- Floor of a wall-mounted voltage stabiliser. It carries the mains terminals, and two fitters lift the 57 kg unit under its ends, 280 N each.
- Datum: outside of the 2 mm steel back, centreline, and this part's underside. It joins the back permanently.
- Gussets 1.5 thick stand at x = ±160, from the back to depth 107.
- The cover slides on from the front: 363 wide inside, bowed to a crown at depth 154.5. The back's flanks slope at 35°.
- Terminal block and cable clamp lie on a face that rises from depth 14 and leans 30° from the wall. M4 points: x = ±56, 44 up the slope; x = ±9.5 and ±28.5, 15.5 up.
- Terminals are reached from below. Their hatch has M4 screws at x = ±76, depths 28 and 110.
- Air inlet beside the terminals: 1,200 mm², closed to fingers.
- Indoors, 0 to 40 °C; 1,200 a year.

Floor, sloping terminal seat and access opening lie in one place, so I make all three from one laser-cut blank of 1.5 mm DC01, which bends and spot-welds well.

The terminals' tongue is bent up by 60° out of the opening's own metal: 130 wide in an opening of 134 x 115. A flange at the rear, 22 high, takes the spot welds to the back. It is 316 wide and so ends 1.25 short of each gusset. Its middle 154 is only 9 high, as the punch that bends the tongue needs room there.

The outline is 360 wide and leaves 1.5 to the cover at each side and 0.5 at the bow. The rear corners slope with the back's flanks.

M4 would find only two threads in this sheet (1.5/0.7), so all ten screw points are 5.4 holes for press-in nuts.

Air enters through 24 slots of 12 x 5, together 1,310 mm². At 5 wide they stop a finger.

The part in build123d (millimetres):

```python
"""Bottom plate."""

import math
from build123d import *

WIDTH = 365
COVER_T = 1
COVER_REAR, SIDE_FRONT, CROWN = 30, 120, 155.5  # depths
BEVEL_X, BOW_R, FOLD_R = 151.5, 770, 4
LIP_SLANT = 35
CHASSIS_T = 2
VENT_L, VENT_W, VENT_PITCH = 12, 5, (16, 10)
PLATE_T, PLATE_W, PLATE_REAR_W, PLATE_PLAY = 1.5, 360, 332, 0.5
PLATE_FLANGE_W, PLATE_FLANGE, LOW_FLANGE = 316, 22, 9
BOTTOM_Z = 5
BOTTOM_VENTS = (118, 35, 3, 4)  # x, depth, columns, rows
TONGUE_ROOT, TONGUE_L, TONGUE_W, TONGUE_LEAN = 14, 66, 130, 30  # carries the terminals
OPENING_W, OPENING_FRONT = 134, 126
HATCH_SCREW_X = 76
HATCH_SCREW_DEPTHS = (28, 110)
WAY_XS, TERMINAL_UP = [19 * k for k in range(-2, 3)], 44
BLOCK_SCREW_X = 56
JAW_Y = -28.5
JAW_SCREW_XS = [(left + right) / 2 for left, right in zip(WAY_XS, WAY_XS[1:])]
CLINCH = {3: (4.2, 6.3, 1.5), 4: (5.4, 7.9, 2), 5: (6.4, 8.7, 2), 6: (8.7, 11, 4)}  # shank, body, height
UP = (Align.CENTER, Align.CENTER, Align.MIN)


def sag(x):
    """How far the bow has fallen back from its crown at x."""
    return BOW_R - math.sqrt(BOW_R**2 - x**2)


TERMINALS = Location((0, -TONGUE_ROOT, BOTTOM_Z), (90 + TONGUE_LEAN, 0, 0)) * Pos(0, TERMINAL_UP)


def bent_strip(points, t, radius=None):
    """Section of bent sheet. One face runs through the points and the metal lies to their left."""
    radius = radius or t
    near = [Vector(*p) for p in points]
    ways = [(b - a).normalized() for a, b in zip(near, near[1:])]
    lefts = [Vector(-way.Y, way.X) for way in ways]
    far = [p + (a + b) * (t / (1 + a.dot(b))) for p, a, b in zip(near, lefts[:1] + lefts, lefts + lefts[-1:])]
    with BuildSketch() as section:
        Polygon(*near, *far[::-1], align=None)
        for p, q, a, b in zip(near[1:], far[1:], ways, ways[1:]):
            outer, inner = (p, q) if a.cross(b).Z > 0 else (q, p)
            fillet(section.vertices().sort_by_distance(inner)[0], radius)
            fillet(section.vertices().sort_by_distance(outer)[0], radius + t)
    return section.sketch


def cover_plan(inset=0):
    """The cover's outline from above: bow, bevels, sides, and lips that run on to the back."""
    right = [(BEVEL_X, sag(BEVEL_X) - CROWN), (WIDTH / 2, -SIDE_FRONT), (WIDTH / 2, -COVER_REAR), (WIDTH / 2 - COVER_REAR * math.tan(math.radians(LIP_SLANT)), 0)]
    left = [(-x, y) for x, y in right[::-1]]
    with BuildSketch() as plan:
        with BuildLine():
            Polyline(*right, *left)
            ThreePointArc(left[-1], (0, -CROWN), right[0])
        make_face()
        fillet(plan.vertices(), FOLD_R + COVER_T)
        if inset:
            offset(amount=-inset)
    return plan.sketch


def plate_plan():
    """The flat of an end plate: it fills the cover and narrows with the chassis behind it."""
    rear = CHASSIS_T + 2 * PLATE_T
    shoulder = rear + (PLATE_W - PLATE_REAR_W) / 2 / math.tan(math.radians(LIP_SLANT))
    right = [(PLATE_W / 2, -2 * COVER_REAR), (PLATE_W / 2, -shoulder), (PLATE_REAR_W / 2, -rear)]
    with BuildSketch() as plan:
        add(cover_plan(COVER_T + PLATE_PLAY))
        with Locations((0, -COVER_REAR)):
            Rectangle(PLATE_W, CROWN, align=(Align.CENTER, Align.MAX), mode=Mode.INTERSECT)
        Polygon(*right, *[(-x, y) for x, y in right[::-1]], align=None)
    return plan.sketch


HATCH_SCREWS = [(side * HATCH_SCREW_X, -depth) for depth in HATCH_SCREW_DEPTHS for side in (-1, 1)]
BLOCK_SCREWS = [TERMINALS * Pos(side * BLOCK_SCREW_X, 0) for side in (-1, 1)]
JAW_SCREWS = [TERMINALS * Pos(x, JAW_Y) for x in JAW_SCREW_XS]

lean = math.radians(TONGUE_LEAN)
tip = (-TONGUE_ROOT - TONGUE_L * math.sin(lean), TONGUE_L * math.cos(lean))
relief = TONGUE_ROOT - 2 * PLATE_T
vent_x, vent_depth, columns, rows = BOTTOM_VENTS
with BuildPart() as plate:
    with BuildSketch():
        add(plate_plan())
        with Locations((0, -relief)):
            Rectangle(OPENING_W, OPENING_FRONT - relief, align=(Align.CENTER, Align.MAX), mode=Mode.SUBTRACT)
        with Locations((-vent_x, -vent_depth), (vent_x, -vent_depth)), GridLocations(*VENT_PITCH, columns, rows):
            SlotOverall(VENT_L, VENT_W, mode=Mode.SUBTRACT)
        with Locations(*HATCH_SCREWS):
            Circle(CLINCH[4][0] / 2, mode=Mode.SUBTRACT)
    extrude(amount=PLATE_T)
    with BuildSketch(Plane.YZ):
        add(bent_strip([(-relief, 0), (-CHASSIS_T, 0), (-CHASSIS_T, PLATE_FLANGE)], PLATE_T))
    extrude(amount=PLATE_FLANGE_W / 2, both=True)
    with Locations((0, -CHASSIS_T, LOW_FLANGE)):  # room for the punch that bends the tongue
        Box(OPENING_W + 20, 4 * PLATE_T, PLATE_FLANGE, align=UP, mode=Mode.SUBTRACT)
    with BuildSketch(Plane.YZ):
        add(bent_strip([tip, (-TONGUE_ROOT, 0), (-relief, 0)], PLATE_T))
    extrude(amount=TONGUE_W / 2, both=True)
    with Locations(*[Pos(0, 0, -BOTTOM_Z) * place for place in BLOCK_SCREWS + JAW_SCREWS]):
        Hole(CLINCH[4][0] / 2, PLATE_T)

result = plate.part
```
